An enclosed motor sheds about 80 W through its finned case. This fan, on the rear of the motor shaft, draws air in through a grille and drives it outward to a cowl, which turns it along the fins.

Distances from the shaft's fan shoulder, away from the motor:
- Shaft: 12 mm diameter with a flat 5 mm from the axis, from 0 to 16 mm. A groove for a 1 mm circlip starts at 12.2 mm.
- Grille: inner face at 26.2 mm, outer face at 27 mm. Moving parts stay at least 5 mm from the outer one, for finger safety.
- Cowl walls: 60.4 mm from the axis at the nearest.
- Motor end face: 3 mm behind the shoulder.

It turns at up to 1,800 rpm in either direction, in air from -20 °C to 40 °C on entry, with dust and spray. It is pushed on by hand and comes off for service. Yearly need: 30,000.

Either direction rules out curved blades, so there are nine straight radial ones, 2 mm thick at the root and 21 mm high. They end 5.2 mm from the grille. The diameter is 104 mm, which leaves 8.4 mm to the nearest cowl wall for the air to turn.

A 2 mm disc on the motor side carries the blades and keeps the flow from spilling back. Near the hub the blades are cut low, so air enters the middle freely.

Injection moulded PP-GF30 is light, does not rust and suits this shape: everything draws along the axis, with draft on all but the tight part of the bore, which is short enough to slip off its core without. The plastic enters through a diaphragm across the bore, so all blades fill alike; the diaphragm is drilled out.

The bore is 11.95 mm up to 7 mm deep, past the drilled mouth, and then widens slightly, so it pushes on by hand. The flat drives it. The 12 mm hub fits between shoulder and circlip with 0.2 mm to spare.

The part in CadQuery (millimetres):

```python
"""Fan."""

from math import radians, sqrt, tan
import cadquery as cq

FAN_SEAT_D = 12
FAN_FLAT = 5
FAN_HUB_L = 12
FAN_D, FAN_T, FAN_FIT_L, FAN_GATE_T, BLADES, BLADE_H = 104, 2, 7, 1.2, 9, 21


def slope(degrees):
    return tan(radians(degrees))


def turned(points):
    """Revolves an outline of (r, z) about Z."""
    return cq.Workplane("XZ").polyline(points).close().revolve(360, (0, 0, 0), (0, 1, 0))


def seat_outline(z, ease):
    """Draws the D-shaped outline of the seat at height z."""
    radius, flat = (FAN_SEAT_D - 0.05) / 2 + ease, FAN_FLAT + ease
    corner = sqrt(radius**2 - flat**2)
    return (
        cq.Workplane("XY", origin=(0, 0, z))
        .moveTo(-corner, flat)
        .threePointArc((0, -radius), (corner, flat))
        .close()
        .val()
    )


r, hub_r = FAN_SEAT_D / 2, FAN_SEAT_D / 2 + 3

blades = (
    cq.Workplane("XY")
    .polarArray(hub_r - 1, 90, 360, BLADES)
    .rect(FAN_D / 2, FAN_T, centered=(False, True))
    .extrude(BLADE_H + 1, taper=0.7)
)
envelope = (
    turned([(0, 0), (FAN_D / 2 - 0.5, 0), (FAN_D / 2 - 2, BLADE_H), (26, BLADE_H), (hub_r + 2, FAN_HUB_L - 2), (0, FAN_HUB_L - 2)])
    .edges(">Z").edges(cq.selectors.RadiusNthSelector(-1)).fillet(4)
    .edges(">Z").edges(cq.selectors.RadiusNthSelector(0)).fillet(6)
)
hub = (
    turned([(0, 0), (FAN_D / 2, 0), (FAN_D / 2 - 0.1, FAN_T), (hub_r, FAN_T), (hub_r - 0.3, FAN_HUB_L), (0, FAN_HUB_L)])
    .edges(cq.selectors.RadiusNthSelector(1)).fillet(1)
)
seat = cq.Solid.makeLoft(
    [seat_outline(z, ease) for z, ease in ((0, 0), (FAN_FIT_L, 0), (FAN_HUB_L, 0.06))],
    True,
)
gate = turned([(0, 0), (r, 0), (r, FAN_GATE_T), (0, FAN_GATE_T + r * slope(31))])  # the gate, drilled out

result = blades.intersect(envelope).union(hub).cut(cq.Workplane(obj=seat)).cut(gate)
```
